The drone lands on an air cushion that is packed on a belly door of 1.4 mm formed plastic sheet. The door is too limp to keep its shape between its two cross ribs. Design the lengthwise stiffener; one goes 24 mm either side of the middle.

- The ribs' facing sides are 253 mm apart, and it is bonded to both.
- The door's inner face rises by about 4 mm from the front rib to the rear one, in a slight curve. Sideways it rises too, by about 1 in 8 away from the middle.
- 184 mm behind the front rib, a fixed former crosses above the door. Its opening is 5 mm wide and reaches 10.5 mm above the door's inner face. The door must drop straight out of it.
- Load: the packed cushion weighs 0.22 kg and pulls at 4 g, so about 4.3 N on each stiffener, spread along it.

We need 600 a year.

This is a light beam over 253 mm that must follow a curved floor and pass a 5 mm slot. I laser-cut it from 3 mm plywood, because the curve then costs nothing and 1 mm of air is left on each side in the slot.

The height is 10 mm all along, so the top edge repeats the floor's curve and stays 0.5 mm below the top of the former's opening. With 4.3 N spread over it, the bending moment is 4.3 x 253 / 8 = 136 N mm. The section's modulus is 3 x 10² / 6 = 50 mm³, so the stress is under 3 MPa. Sag is what matters, and it comes to about 0.6 mm.

The lower edge is cut to the door's inner face with a thin glue line on the side away from the middle, and the ends are square to butt against the ribs. The laser cuts square and the door slopes sideways, so the glue line widens to 0.4 to 0.5 mm on the other side: use a gap-filling glue. There are no lightening holes: the piece weighs only a few grams. The flat blank serves left and right.

CAD program (FreeCAD, mm):

```python
"""Door batten. It stiffens the cushion's door from rib to rib.

It is drawn flat, in the aircraft's measures: x runs forward from the spinner's tip, y up from the propeller's axis.
Its front end, at the front rib, is at x = -518.5.
"""

import math
import FreeCAD as App
import Part
from FreeCAD import Vector

BOND = 0.1
DRAFT = 3
HULL = ((-60, 25, -11, 26, 2, 2), (-69, 31, -33, 31, 2, 2), (-80, 38, -60, 37, 2, 2.2), (-100, 51, -96, 46, 2.1, 2.5),
        (-135, 69, -127, 58, 2.3, 2.7), (-195, 82, -137, 72, 2.4, 2.9), (-270, 88, -135, 79, 2.6, 3), (-330, 91, -130, 82, 2.8, 3.1),
        (-390, 92, -127, 87, 3, 3.2), (-460, 93, -125, 105, 3.2, 3.2), (-540, 93, -123, 117, 3.4, 3.2), (-690, 93, -121, 117, 3.4, 3.2),
        (-800, 92, -119, 101, 2.9, 2.9), (-900, 91, -109, 95, 2.4, 2.4), (-1000, 90, -96, 86, 2, 2), (-1020, 89, -94, 85, 2, 2))
HULL_WALL = 1.4
BELLY_Z = -112
THIN_PLY = 3
DOOR_RIBS = (-517, -773)
DOOR_BATTEN_Y = 24
DOOR_BATTEN_H = 10


def tan(degrees):
    return math.tan(math.radians(degrees))


def spread(first, last, count):
    return [first + (last - first) * k / count for k in range(count + 1)]


def curve(points):
    spline = Part.BSplineCurve()
    spline.interpolate(Points=points, Parameters=[float(k) for k in range(len(points))])
    return spline.toShape()


def outline(*runs):
    """A face within runs of points: each run a smooth curve, with straight lines from one to the next."""
    edges = []
    for run, after in zip(runs, runs[1:] + runs[:1]):
        edges.append(curve(run))
        edges.append(Part.makeLine(run[-1], after[0]))
    return Part.Face(Part.Wire(edges))


def hull_sizes(rows, x):
    """The row at x, on curves that pass through the given rows and never overshoot them."""
    k = min(max(sum(row[0] >= x for row in rows) - 1, 0), len(rows) - 2)
    rates = [[(v - u) / (b[0] - a[0]) for u, v in zip(a[1:], b[1:])] for a, b in zip(rows, rows[1:])]
    slopes = [rates[0], *([2 * p * q / (p + q) if p * q > 0 else 0 for p, q in zip(a, b)] for a, b in zip(rates, rates[1:])), rates[-1]]
    h = rows[k + 1][0] - rows[k][0]
    t = (x - rows[k][0]) / h
    return [(1 + 2 * t) * (1 - t) ** 2 * a + t * (1 - t) ** 2 * h * p + t * t * (3 - 2 * t) * b + t * t * (t - 1) * h * q
            for a, b, p, q in zip(rows[k][1:], rows[k + 1][1:], slopes[k], slopes[k + 1])]


def hull_surface(rows, x, angle):
    half, bottom, top, above, below = hull_sizes(rows, x)
    sin, cos = math.sin(math.radians(angle)), math.cos(math.radians(angle))
    n = above if cos > 0 else below
    r = (abs(sin) ** n + abs(cos) ** n) ** (-1 / n)
    y = half * r * sin
    return Vector(x, y, (top + bottom) / 2 + ((top - bottom) / 2 - y * tan(DRAFT)) * r * cos)


def hull_normal(rows, x, angle):
    along = hull_surface(rows, x + 0.5, angle) - hull_surface(rows, x - 0.5, angle)
    return along.cross(hull_surface(rows, x, angle + 0.1) - hull_surface(rows, x, angle - 0.1)).normalize()


def hull_point(rows, x, angle, inset=0.0):
    """The point of the left side at x, so many degrees from the top and so far inside the skin."""
    normal = hull_normal(rows, x, angle)
    way = Vector(0, normal.y if 0 < angle < 180 else 0, normal.z)
    return hull_surface(rows, x, angle) - way * (inset / way.dot(normal))


def hull_angle(rows, x, inset, beyond):
    """The angle from the top at which beyond(point) turns true."""
    low, high = 0, 180
    for _ in range(20):
        middle = (low + high) / 2
        low, high = (low, middle) if beyond(hull_point(rows, x, middle, inset)) else (middle, high)
    return high


def door_floor(x):
    """The inside of the cushion's door under a batten."""
    angle = hull_angle(HULL, x, HULL_WALL, lambda p: p.z < BELLY_Z and p.y < DOOR_BATTEN_Y + THIN_PLY / 2)
    return hull_point(HULL, x, angle, HULL_WALL).z + BOND / 2


floor = [Vector(x, door_floor(x), -THIN_PLY / 2)
         for x in spread(DOOR_RIBS[0] - THIN_PLY / 2, DOOR_RIBS[1] + THIN_PLY / 2, 8)]
batten = outline(floor, [p + Vector(0, DOOR_BATTEN_H, 0) for p in floor[::-1]]).extrude(Vector(0, 0, THIN_PLY))

result = batten
Part.show(result)
```
